A servo motor's stator core is a stack of octagonal sheets, 170 mm across flats, with an aluminium bracket at each end. This part closes the stack at either end and carries the bracket. Angles are from a flat's centre, radii from the shaft.

- Four 10 mm steel bars at radius 85, at 22.5° and every 90° on, run through the stack and are welded to it along the corners. An M6 screw into each bar's end holds the bracket.
- The end turns pass through, 148 mm across. The slots reach 148.2 mm.
- The bracket has a 157 mm centring bore, 5 mm deep, and a flat rim outside it.
- The bracket may shift by no more than 0.06 mm, a tenth of the air gap.
- A 4 mm dowel at radius 85, 67.5°, sets the bracket's angle.
- Welding will distort the core; the faces must still run true to its bore.
- 6,000 a year, the same piece for both ends.

The piece must weld to the core and still centre a bracket to a few hundredths. Mild steel S235 welds readily to the bars.

The outline is cut from plate with the sheets' octagon and four 10.25 mm bar holes. Each hole opens to its corner through a 3 mm gap, which the weld seam fills. The finished plate is 5 mm thick, with a spigot 4 mm high, and the program draws it so. It is rough-turned at first, with 1 mm left on the joint face and 1 mm a side on the spigot. Spigot and joint face are finished on the welded core, running on its bore, so weld distortion is cut away.

The finished spigot is 156.93 mm. In the 157 mm bore that leaves 0.07 mm of play, a shift of 0.035 mm. A 0.5 mm chamfer leads it in. The 152 mm bore clears the end turns by 2 mm a side and leaves the spigot a wall of about 2.5 mm. The dowel hole sits in a corner without a bar, where about 4.5 mm of steel remains round it.

CAD program (build123d, mm):

```python
"""Stator plate, as finished on the welded core; z = 0 is the joint face, and the spigot points to -z."""

import math
from build123d import *

LEAD_IN = 0.5
BODY, BODY_R = 170, 3  # across flats; corner radius
PLATE_T = 5
TIE_R, TIE_A = 85, 22.5  # four screws and bars, in every second corner
BAR_D = 10
SPIGOT_D, SPIGOT_PLAY, SPIGOT_H, PLATE_BORE = 157, 0.07, 4, 152  # centres each bracket within a tenth of the air gap; turned true to the bore after welding
DOWEL_D = 4
DOWEL_A = TIE_A + 45
BAR_HOLE, WELD_GAP = BAR_D + 0.25, 3


def polar(radius, degrees):
    return radius * math.cos(math.radians(degrees)), radius * math.sin(math.radians(degrees))


def half_section(points):
    """The sketch of a turned piece from its (radius, z) corners."""
    with BuildSketch(Plane.XZ) as sketch:
        Polygon(*points, align=None)
    return sketch.sketch.faces()[0]


def octagon(flats, radius=BODY_R):
    with BuildSketch(mode=Mode.PRIVATE) as sketch:
        RegularPolygon(flats / 2, 8, major_radius=False, rotation=22.5)
        fillet(sketch.vertices(), radius)
    return sketch.sketch


def core_outline():
    """The outline of sheets and plates: each bar lies in a hole that opens to its corner, for the seam."""
    with BuildSketch(mode=Mode.PRIVATE) as sketch:
        add(octagon(BODY))
        with PolarLocations(TIE_R, 4, TIE_A):
            Circle(BAR_HOLE / 2, mode=Mode.SUBTRACT)
            Rectangle(BAR_HOLE, WELD_GAP, align=(Align.MIN, Align.CENTER), mode=Mode.SUBTRACT)
    return sketch.sketch


SPIGOT_R = (SPIGOT_D - SPIGOT_PLAY) / 2
PLATE_SPIGOT = [(PLATE_BORE / 2, -SPIGOT_H), (SPIGOT_R - LEAD_IN, -SPIGOT_H), (SPIGOT_R, LEAD_IN - SPIGOT_H), (SPIGOT_R, 0), (PLATE_BORE / 2, 0)]

with BuildPart() as part:
    with BuildSketch():
        add(core_outline())
        Circle(PLATE_BORE / 2, mode=Mode.SUBTRACT)
        with Locations(polar(TIE_R, DOWEL_A)):
            Circle(DOWEL_D / 2, mode=Mode.SUBTRACT)
    extrude(amount=PLATE_T)
    revolve(half_section(PLATE_SPIGOT), Axis.Z)

result = part.part
```
